The door of an outdoor electrical cabinet is 1.5 mm sheet, 1480 mm high, with a three-point lock. This part stiffens the door along the lock and carries the lock's barrel. Datum: the spindle's axis, at the door's mid-height, and the door's back.

- The barrel is 22 mm round with two flats 20 mm apart, one to each side. It ends 22.5 mm behind the door's back, and its 5 mm nut pulls against this part.
- Rod guides 3 mm thick are centred 694.5 mm above and below the spindle. The part fills the length between them.
- The lock's moving parts start 22 mm behind the door's back. The door seal starts 36.5 mm to one side.
- The seal pushes with 0.18 N/mm along the door's edge. It is 10 mm thick, squeezed to 6.5, and must stay squeezed by a quarter. The lock holds at the spindle and near both ends.
- Outdoors, -40 to +40 °C, without paint. 200 a year.

The door must not bow between the lock's three holding points. A quarter of 10 mm is 2.5, so the seal can give up 1 mm of its 3.5 mm squeeze.

I fold a channel 36 mm wide and 15 deep from 1.5 mm stainless 304, laser cut. That suits 200 a year without tools, and needs no paint. Its legs stand on the door and are stitch-welded to it along both sides, so channel and skin form a box with a second moment of about 6,700 mm⁴. Over 693 mm it bows 5 x 0.18 x 693⁴ / (384 x 200,000 x 6,700) = 0.4 mm.

The depth also suits the lock: 15 mm plus the 5 mm nut leaves 2.5 mm of barrel to spare, and the back stays 7 mm clear of the moving parts. The lock is thus clamped through the full depth of the box.

The hole is 22.4 mm with flats 20.4 apart, so the barrel cannot turn. Beside the flats 7.8 mm of sheet remains. The length is 1386 mm, to meet both guides.

CAD program (OpenSCAD, mm):

```openscad
// Lock channel.

$fn = 96;

WALL_T = 1.5;
RIB_H = 15;
RIB_L = 1386;
LOCK_RIB_W = 36;
LOCK_HOLE = 22.4;
eps = 0.01;

// A block w wide from y = -h up to y = top, its lower corners rounded to r.
module trough(w, h, r, top = 0) {
    hull() {
        for (x = [r - w / 2, w / 2 - r])
            translate([x, r - h]) circle(r);
        translate([-w / 2, r - h]) square([w, h - r + top]);
    }
}

// The section of a sheet t thick; bends have an inside radius of t.
module folded(w, h, t) {
    difference() {
        trough(w, h, 2 * t);
        trough(w - 2 * t, h - t, t, top = eps);
    }
}

// A stiffener along y; its legs end on z = 0 and its back lies toward -z.
module channel(w, h, length, t) {
    rotate([90, 0, 0])
        linear_extrude(length, center = true)
            folded(w, h, t);
}

// A lock barrel or its hole: round, with two flats against turning.
module barrel_section(d) {
    intersection() {
        circle(d / 2);
        square([d - 2, d + 2], center = true);
    }
}

difference() {
    channel(LOCK_RIB_W, RIB_H, RIB_L, WALL_T);
    translate([0, 0, -RIB_H - eps])
        linear_extrude(RIB_H + 2 * eps)
            barrel_section(LOCK_HOLE);
}
```
